Low on a robot's rounded end, a green light strip shows people which way it is about to move. Design the cover of this strip. Angles are from the robot's nose, heights from the floor, radii from the robot's upright axis.

- Behind it: a steel skirt with its outer face at radius 601 mm. Its window runs from 18 to 37 degrees and from 48 to 61 mm high.
- A row of LEDs, 11 to 17 mm behind the skirt's face, should look like one band.
- Above: a body panel's edge at 66 mm. At the nose end the same panel has a slanted edge, from 15.8 degrees at 43 mm to 16.7 degrees at 66 mm. The panel's outside is at radius 604 mm; the angles hold there, and the slanted edge is cut through parallel to the robot's length.
- Below: a rubber bumper up to 40 mm.
- The body's tighter corner curve begins at 38.3 degrees.
- No visible screws; two per robot, 600 a year.

The cover fills the 3 mm between skirt and panel surface, so it is 3 mm acrylic and ends flush at radius 604 mm. Opal sheet spreads the points of light into a band.

It stops at 38 degrees, just before the corner curve. That leaves a single radius, so a flat laser-cut blank can be bent hot over a plain form, with no mould.

Height runs from 43 to 65.4 mm. That gives 0.6 mm below the panel's edge and 3 mm above the bumper. The nose end slants with the panel, about 1.3 mm away from it at the outer face, and its upper corner is rounded by 4 mm. This end is square to the sheet within a degree, as the laser cuts it. The panel's edge runs parallel to the robot's length instead, so the gap narrows to about 0.4 mm at the inner face.

The cover is bonded to the skirt round the window, on a border of 5 mm below, 4.4 mm above and about 10 mm at the far end. No screw shows. The slanted end gives the piece a hand; the same piece also fits the diagonally opposite corner of the robot.

The model, in CadQuery:

```python
"""Left lens."""

import math
import cadquery as cq


def sin(a): return math.sin(math.radians(a))


def cos(a): return math.cos(math.radians(a))


END_R = 604
WALL = 3
LAMP_Z, HEM_Z, LAMP_A = 43, 66, (15.8, 16.7, 38)
TRIM_R = 4
DEPTH = 160


def polar(r, a, z=0):
    return cq.Vector(-r * cos(a), -r * sin(a), z)


def facing(a, r=0):
    """An upright plane that looks outward, a degrees from the nose toward the left side; its x runs toward the left corner, its y up."""
    return cq.Plane(origin=polar(r, a), xDir=cq.Vector(sin(a), -cos(a), 0), normal=polar(1, a))


def flat(a, z):
    return END_R * sin(a + 0.12 - LAMP_A[1]), z


view = facing(LAMP_A[1], END_R - 90)
corner = flat(LAMP_A[1], HEM_Z - 0.6)
outline = (
    cq.Workplane(view)
    .polyline([flat(LAMP_A[0], LAMP_Z), (300, LAMP_Z), (300, HEM_Z - 0.6), corner])
    .close()
    .extrude(DEPTH)
    .edges(cq.selectors.NearestToPointSelector(view.toWorldCoords((*corner, DEPTH / 2)).toTuple()))
    .fillet(TRIM_R)
)

sector = (
    cq.Workplane("XZ")
    .moveTo(END_R - WALL, 0)
    .rect(WALL, 100, centered=False)
    .revolve(LAMP_A[2] - 10, (0, 0, 0), (0, 1, 0))
    .rotate((0, 0, 0), (0, 0, 1), 180 + 10)
)

result = outline.intersect(sector)
```
